A toy robot's wheels must roll forward and lock backward; this catch does the locking. Datum: the wheel's axis, y rearward, z up, x along the axle from the wheel's middle.

- Ratchet on the wheel: 24 teeth with radial faces between 5.5 and 6.3 mm radius, at x 4 to 6.8.
- The catch swings on a fixed 2 mm steel pin at y 1.9, z 14.7. Shell bosses flank it at x ±7.25.
- A fixed peg allows it 15 degrees of lift.
- It must drop in by its own weight, without grease, about once a second.
- Design load: 20 N at the tread, 9 mm from the axis, all on one wheel. That is 20 × 9/5.9 = 30 N on the tooth.
- 200,000 a year.

With only its own weight to close it, the catch has to swing freely and be drawn in by the load. I let it hang from the pin, with its tip 11.3 mm away and 4.9 mm in front, so gravity swings it into the teeth. The tooth's push passes below the pivot and presses the tip further in.

Acetal slides dry on steel and suits a small moulding in this number. The tip is 2.2 mm wide and overlaps the tooth by about 0.75 mm: 30 N/1.65 mm² = 18 MPa, well within acetal's strength.

The hub is 14 mm long, though the arm is only 2.2 mm wide. It fills the space between the bosses with 0.25 mm of play a side, which keeps the arm in line with the ratchet. The bore is 2.15 mm at the parting plane and opens toward both ends, so two core pins draw out of it.

The model, in FreeCAD:

```python
"""Pawl.

The origin is on the pin's axis, at the wheel's middle along x. PAWL_AT is the pin's (y, z) from
the wheel's axis as drawn here. In the toy, pin and pawl are turned 35 degrees about the wheel's
axis, from +y toward +z, which brings the pin to y 1.9, z 14.7 and the tip down.
"""

import math
import FreeCAD as App
import Part
from FreeCAD import Vector

SIDES = (1, -1)  # east (+x, the robot's own left) and west
DRAFT = 0.6  # ribs, bosses and bores
HUB_HALF = 7
PAWL_AT = (10, 11)
RATCHET_R = (5.5, 6.3)
RATCHET_X = 4
PIN_D = 2


def tan(degrees):
    return math.tan(math.radians(degrees))


def post(d, start, end, taper):
    """A round boss or core pin of diameter d at its start."""
    length = abs(end - start)
    return Part.makeCone(d / 2, d / 2 - length * tan(taper), length, Vector(start, 0, 0), Vector(end - start, 0, 0))


PAWL_TIP = (0.15 - PAWL_AT[0], RATCHET_R[0] + 0.05 - PAWL_AT[1])
PAWL_BACK = [(-0.5, 2), (PAWL_TIP[0] + 1.5, PAWL_TIP[1] + 4)]

start = RATCHET_X + 0.6
east, west = [post(4.8, start, s * HUB_HALF, DRAFT) for s in SIDES]

corners = [PAWL_TIP, (PAWL_TIP[0] + 2.2, PAWL_TIP[1] + 1.1), (0.8, -1.8), *PAWL_BACK, (PAWL_TIP[0], PAWL_TIP[1] + 1.3)]
points = [Vector(start, y, z) for y, z in corners]
arm = Part.Face(Part.makePolygon(points + points[:1])).extrude(Vector(HUB_HALF - 0.2 - start, 0, 0))

pawl = east.multiFuse([west, arm]).removeSplitter()
for s in SIDES:
    pawl = pawl.cut(post(PIN_D + 0.15, start, s * HUB_HALF, -DRAFT))

result = pawl.removeSplitter()
Part.show(result)
```
